Four uprights carry a robot arm's mounting frame above a flat deck, 80 pieces a year. Each stands on the deck, held by one M8 screw that comes up through the deck on the post's axis, and its top ends level with a 30 mm square rail that butts against its side, 563 mm above the deck; an M8 button-head screw sits in the end of that rail, on the rail's axis. A lower rail is bracketed to another side at the foot with M6 screws, cables are tied along the post, and the arm loads it with up to 500 N along its length.

Rails and brackets have to be fixed on several sides. Slotted 30 × 30 mm profile with 8 mm grooves gives threads anywhere along its length through sliding nuts, and needs no welding. The post is 6063-T6, sawn to 563 mm.

The profile's core hole is 6.8 mm, the right size for tapping M8, so the foot only needs a thread 26 mm deep for the deck's screw.

At the top, the head of the rail's end screw slides into the post's groove and bears behind its lips. A 7 mm hole through the post, 15 mm below the top on the rail's axis, lets a hex key reach that screw. 

The section has about 400 mm² of metal, so 500 N give little more than 1 MPa. The grooves set the size, not the load.

CAD program (build123d, mm):

```python
"""Post."""

from build123d import *

BASE_H = 352
PROFILE = 30
FRAME_TOP = 915
POST_LENGTH = FRAME_TOP - BASE_H
SLOT_LIP, KEY_HOLE = 2.2, 7  # an end screw's head bears behind the lips, and is tightened through the key hole
ADD, CUT = Mode.ADD, Mode.SUBTRACT
ABOVE, BELOW = (Align.CENTER, Align.CENTER, Align.MIN), (Align.CENTER, Align.CENTER, Align.MAX)
HERE, FLIP = Location(), Rot(180, 0, 0)
TO_X = Rot(0, 90, 0)


def outline(points, plane=Plane.XY):
    """A polygon; a corner's third number is its radius."""
    with BuildSketch(plane) as sketch:
        Polygon(*[p[:2] for p in points], align=None)
        for u, v, radius in (p for p in points if len(p) == 3):
            fillet(sketch.vertices().sort_by_distance((u, v, 0))[0], radius)
    return sketch.sketch


def both_sides(points):
    return points + [(-p[0], *p[1:]) for p in reversed(points)]


def prism(points, low, high, plane=Plane.XY, mode=ADD):
    extrude(outline(points, plane.offset(low)), high - low, dir=plane.z_dir, mode=mode)


def rod(d, z0, z1, at=HERE, mode=ADD):
    with Locations(at * Pos(0, 0, z0)):
        Cylinder(d / 2, z1 - z0, align=ABOVE, mode=mode)


def drill(places, d, depth):
    """Holes that go down from their places."""
    with Locations(*places):
        Cylinder(d / 2, depth, align=BELOW, mode=CUT)


POST_HOLES = [Pos(0, 0, POST_LENGTH - PROFILE / 2) * TO_X]


def profile_outline():
    h = PROFILE / 2
    side = both_sides([(h - 1, h), (4.1, h), (4.1, h - SLOT_LIP), (8.25, h - SLOT_LIP), (8.25, h - 5.2), (4.45, h - 9)])
    return [(x * c - y * s, x * s + y * c) for c, s in ((1, 0), (0, 1), (-1, 0), (0, -1)) for x, y in side]


length = POST_LENGTH
tapped_ends = 1
cross_holes = POST_HOLES

with BuildPart() as bar:
    prism(profile_outline(), 0, length)
    rod(6.8, 0, length, mode=CUT)
    drill([FLIP, Pos(0, 0, length)][:tapped_ends], 8, 26)
    if cross_holes:
        drill([p * Pos(0, 0, PROFILE / 2) for p in cross_holes], KEY_HOLE, PROFILE)

result = bar.part
```
